A brace on the outside of the thigh holds a spring tube in a tray. This piece closes the tray and helps to hold the tube. One version should serve both legs.

Heights are from the knee axis, depths outward from the tube's axis.
- Tray edge: an R50 arc centred at 295, with straight sides down to R10 corners that end 30 mm either side at 105. The wall is 2 mm. The edge lies 10 mm deep at 105 and rises outward by 2°.
- Four posts with M3 threads, tops 4 mm deep: 24 mm either side at 165, and 32 mm either side at 290.
- Tube: 27 mm outside, from 116 to 314.
- The upper link enters below the tube, 38 mm wide and 9 mm deep.
- A 38 mm strap passes over the outside at 206, pulled hand-tight.
- Nothing may stand more than 45 mm deep.
- Knocks from chairs and door frames; 40 a year.

At 40 a year a mould doesn't pay, and the inside needs ribs and deep screw wells. I print the cover in PA12 powder and paint it.

It is a dome 20 mm high over the tray's edge, with walls of about 2 to 2.5 mm, thinning to 1.7 mm on the slope of the lower end. Because the edge is tilted, its top reaches 38 mm deep, inside the 45 allowed. The dome draws in toward the top and the lower end, so a chair arm slides off. It is symmetrical about its middle line and so fits either leg.

A lip 1.5 mm thick reaches 2.5 mm into the tray with 0.3 mm of play, and locates the cover before the screws go in. It is cut away where the link enters.

Two 4 mm ribs, at 165 and 290, are hollowed to the tube's diameter and hold it down. Each ends in two screw posts. The wells are 6.2 mm wide and stop 6 mm above the tray's posts, so an M3 x 12 screw gets 6 mm of thread.

The model, in CadQuery:

```python
"""Thigh cover."""

import math
import cadquery as cq

CLEAR = {3: 3.4, 4: 4.5, 5: 5.5}
LINK_HALF_T, LINK_TOP, LINK_TOP_W, FORK_R = 9, 111, 36, 33
TUBE_D = 27
TUBE_LOW = 116
SEAT_TOP = 150
SPRING = dict(wire=2.9, outer=23, active_coils=22, free_length=161, fitted_length=149)  # the spring in the tube; only its fitted length counts here, toward the tube's top
ADJUST = 5  # the slider, a disc on top of the spring, can be set so much up or down
SLIDER_L = 5
SLIDER_RISE, TUBE_RIM = ADJUST + 1, 4  # the slider's room to rise, and the tube's rim above that
SLIDER_Y = SEAT_TOP + SPRING["fitted_length"]
CLIP_Y = SLIDER_Y + SLIDER_L + SLIDER_RISE
TUBE_TOP = CLIP_Y + TUBE_RIM
WALL, COVER_WALL, PRINT_PLAY = 2.5, 2, 0.3  # COVER_WALL is the tray's wall; below the tray's edge the ribs stay 2 * WALL inside the outline
THIGH_CROWN_Y = 295
THIGH_CORNER_R = 10
THIGH_OUTLINE = (50, 30, 105)
THIGH_SEAM_Z, THIGH_SEAM_SLOPE = 10, 2
THIGH_DOME = ((0, THIGH_OUTLINE), (7, (47, 27, 112)), (14, (40, 22, 134)), (20, (28, 14, 168)))  # by height over the seam
THIGH_ROOM = ((-0.5, (47.6, 27.6, 107.5)), (6, (45, 25, 114)), (12.5, (38.5, 20.5, 135)), (18, (27, 13, 168)))
THIGH_POSTS, THIGH_POST_Z = ((24, 165), (32, 290)), 4
POST_D, SCREW_WELL_D, RIB_T, LIP_T, LIP_H = 9.5, 6.2, 4, 1.5, 2.5
COVER_SCREW_SEAT = 6


def polar(r, angle, about=(0, 0)):
    return (about[0] + r * math.cos(math.radians(angle)), about[1] + r * math.sin(math.radians(angle)))


def paired(points):
    return [(way * x, y) for x, y in points for way in (-1, 1)]


def tangent(a, b):
    """From circle a to circle b, each (x, y, r) and passed anticlockwise if r is positive: the heading of the line that touches both."""
    dx, dy = b[0] - a[0], b[1] - a[1]
    return math.degrees(math.atan2(dy, dx) - math.asin((b[2] - a[2]) / math.hypot(dx, dy)))


def link_half_width(y):
    lean = math.radians(tangent((0, 0, FORK_R), (LINK_TOP_W / 2, LINK_TOP, 0)) - 90)
    return LINK_TOP_W / 2 + (LINK_TOP - y) * math.tan(lean)


THIGH_SEAM = cq.Plane(
    cq.Location((0, THIGH_OUTLINE[2], THIGH_SEAM_Z), (1, 0, 0), THIGH_SEAM_SLOPE)
    * cq.Location((0, -THIGH_OUTLINE[2], 0))
)


def thigh_outline(high, sizes=THIGH_OUTLINE, inset=0):
    """The belt round the crown and the two low corners, drawn so high over the seam."""
    top_r, half, low = sizes
    x, y = half - THIGH_CORNER_R, low + THIGH_CORNER_R
    crown, left, right = (0, THIGH_CROWN_Y), (-x, y), (x, y)
    side = tangent((x, y, THIGH_CORNER_R), (0, THIGH_CROWN_Y, top_r)) - 90
    top_r, corner_r = top_r - inset, THIGH_CORNER_R - inset
    return (
        cq.Workplane(THIGH_SEAM)
        .workplane(offset=high)
        .moveTo(*polar(corner_r, 180 - side, left))
        .threePointArc(polar(corner_r, 225 - side / 2, left), polar(corner_r, 270, left))
        .lineTo(*polar(corner_r, -90, right))
        .threePointArc(polar(corner_r, (side - 90) / 2, right), polar(corner_r, side, right))
        .lineTo(*polar(top_r, side, crown))
        .threePointArc(polar(top_r, 90, crown), polar(top_r, 180 - side, crown))
        .close()
    )


def thigh_dome(sections):
    return cq.Workplane(obj=cq.Solid.makeLoft([thigh_outline(high, sizes).val() for high, sizes in sections]))


def thigh_saddles():
    """Two ribs that hold the tube, each with a screw post at both ends."""
    saddles = (
        cq.Workplane("XY", origin=(0, 0, THIGH_POST_Z))
        .pushPoints(paired(THIGH_POSTS))
        .circle(POST_D / 2)
        .extrude(2 * TUBE_D)
    )
    for x, y in THIGH_POSTS:
        rib = cq.Workplane("XY", origin=(0, y, THIGH_POST_Z)).box(2 * x, RIB_T, 2 * TUBE_D, centered=(True, True, False))
        saddles = saddles.union(rib)
    return saddles


def thigh_core(top):
    """The room that the tube takes in the housing, and the upper link's notch, open up to Z = top."""
    notch = cq.Workplane("XY", origin=(0, TUBE_LOW - TUBE_D, -LINK_HALF_T - PRINT_PLAY)).box(
        2 * (link_half_width(THIGH_OUTLINE[2]) + PRINT_PLAY),
        TUBE_D,
        top + LINK_HALF_T + PRINT_PLAY,
        centered=(True, False, False),
    )
    return (
        cq.Workplane("ZX", origin=(0, TUBE_LOW - PRINT_PLAY, 0))
        .circle(TUBE_D / 2)
        .extrude(TUBE_TOP - TUBE_LOW + 2 * PRINT_PLAY)
        .union(notch)
    )


below = cq.Solid.extrudeLinear(thigh_outline(1, inset=2 * WALL).val(), [], cq.Vector(0, 0, -TUBE_D))
room = thigh_dome([(high + 1, sizes) for high, sizes in THIGH_ROOM]).union(cq.Workplane(obj=below))
inside = thigh_saddles().intersect(room)

lip = (
    thigh_outline(-LIP_H, inset=COVER_WALL + PRINT_PLAY)
    .extrude(2.2 * LIP_H)
    .cut(thigh_outline(-LIP_H, inset=COVER_WALL + PRINT_PLAY + LIP_T).extrude(2.2 * LIP_H))
)

cover = (
    thigh_dome(THIGH_DOME)
    .cut(thigh_dome(THIGH_ROOM))
    .union(lip)
    .union(inside)
    .cut(thigh_core(LINK_HALF_T + PRINT_PLAY))
    .copyWorkplane(cq.Workplane("XY", origin=(0, 0, 2 * TUBE_D)))
    .pushPoints(paired(THIGH_POSTS))
    .cboreHole(CLEAR[3], SCREW_WELL_D, 2 * TUBE_D - THIGH_POST_Z - COVER_SCREW_SEAT)
)

result = cover
```
